Levelling rods on a palletizing robot end in eyes that swing on sealed 35 × 72 × 28 mm roller bearings and pass up to 12 kN, pull or push. Taking the bearing's centre as datum, a steel tube of 34.9 mm outside and 25.4 mm inside diameter begins 95 mm along the rod and must be joined for good; across the rod, a fixed boss stands 25 mm to one side and a 76 mm cap, which turns against the eye, 21 mm to the other. The yearly need is 1600, for indoor use with dust and splashed water.

The eye must hold a bearing and be welded to a tube, so it is cast in steel; ductile iron would weld poorly. A casting gives ring and neck in one piece, and only the two faces and the seat are machined.

The ring is 94 mm across, which leaves 11 mm round the bearing. It is 40 mm wide, so it clears the boss by 5 mm and the cap by 1 mm. The seat is bored from one side and stops at a 6 mm lip with a 64 mm opening, so the bearing has a shoulder to press against.

The neck is 36 mm thick and bears 12,000 / 1018 = 12 MPa. Its end is a tapered spigot 14 mm long to centre the tube, with a sloped shoulder in front of it as the weld's groove. The shoulder slopes back at 45° from the tube's inner edge, which rests on it, so the groove is 4.8 mm wide at the tube's outside and 4.8 mm deep. At 15° it would be only 1.2 mm wide, and the weld couldn't reach its root. Filled to the root, the weld bears 12,000 / 451 = 27 MPa. The spigot stays as cast, so its root is 24.4 mm thick, 1 mm less than the tube's bore; at the bore's own 25.4 mm, a casting slightly over size would keep the tube from its place.

The part in CadQuery (millimetres):

```python
"""Rod eye."""

from math import radians, tan
import cadquery as cq

STOCK, DRAFT, LEAD_IN = 4, 2, 0.6
HOUSING_FIT = 0.03


def barrel(d, half, edge):
    """A cast eye that is drafted both ways from the plane."""
    r = d / 2 - half * tan(radians(DRAFT))
    return (
        cq.Workplane("XZ")
        .polyline([(0, -half), (r, -half), (d / 2, 0), (r, half), (0, half)])
        .close()
        .revolve(360, (0, 0, 0), (0, 1, 0))
        .faces("|Z")
        .edges()
        .fillet(edge)
    )


EYE_BEARING = (35, 72, 28)  # bore, diameter, width
EYE_D, EYE_HALF, EYE_NECK, EYE_SPIGOT, EYE_SHOULDER = 94, 20, 95, 14, 64
ROD_TUBE = (34.925, 4.76)


def tube_bore(tube):
    return tube[0] - 2 * tube[1]


def eye_skin(neck):
    """A cast eye with a neck along x."""
    stem = (
        cq.Workplane("XY")
        .polyline([(34, 0), (34, 18), (54, 18), *neck])
        .close()
        .revolve(360, (0, 0, 0), (1, 0, 0))
    )
    return barrel(EYE_D, EYE_HALF + STOCK - 1, 4).union(stem)


def rod_eye_skin():
    """Its neck is welded into the rod."""
    r, bore = ROD_TUBE[0] / 2 + 1, tube_bore(ROD_TUBE) / 2
    spigot = bore - 1  # at its tip; its root is 0.5 mm under the bore's radius, as it stays as cast
    # The shoulder slopes at 45 degrees, and the tube's inner edge rests on it at EYE_NECK
    skin = eye_skin([
        (EYE_NECK - 8, r),
        (EYE_NECK - (r - bore), r),
        (EYE_NECK + 0.5, spigot + 0.5),
        (EYE_NECK + EYE_SPIGOT, spigot),
        (EYE_NECK + EYE_SPIGOT + 3, 0),
    ])
    return skin.edges("%CIRCLE").edges(">X").fillet(3)


skin = rod_eye_skin()

# Eye back and eye face
part = skin.intersect(cq.Workplane("XY").box(300, 300, 2 * EYE_HALF))

# Bearing seat
result = (
    part.faces(">Z")
    .workplane(origin=(0, 0, 0))
    .cboreHole(EYE_SHOULDER, EYE_BEARING[1] - HOUSING_FIT, EYE_HALF + EYE_BEARING[2] / 2)
    .faces(">Z")
    .edges(cq.selectors.RadiusNthSelector(0))
    .chamfer(LEAD_IN)
)
```
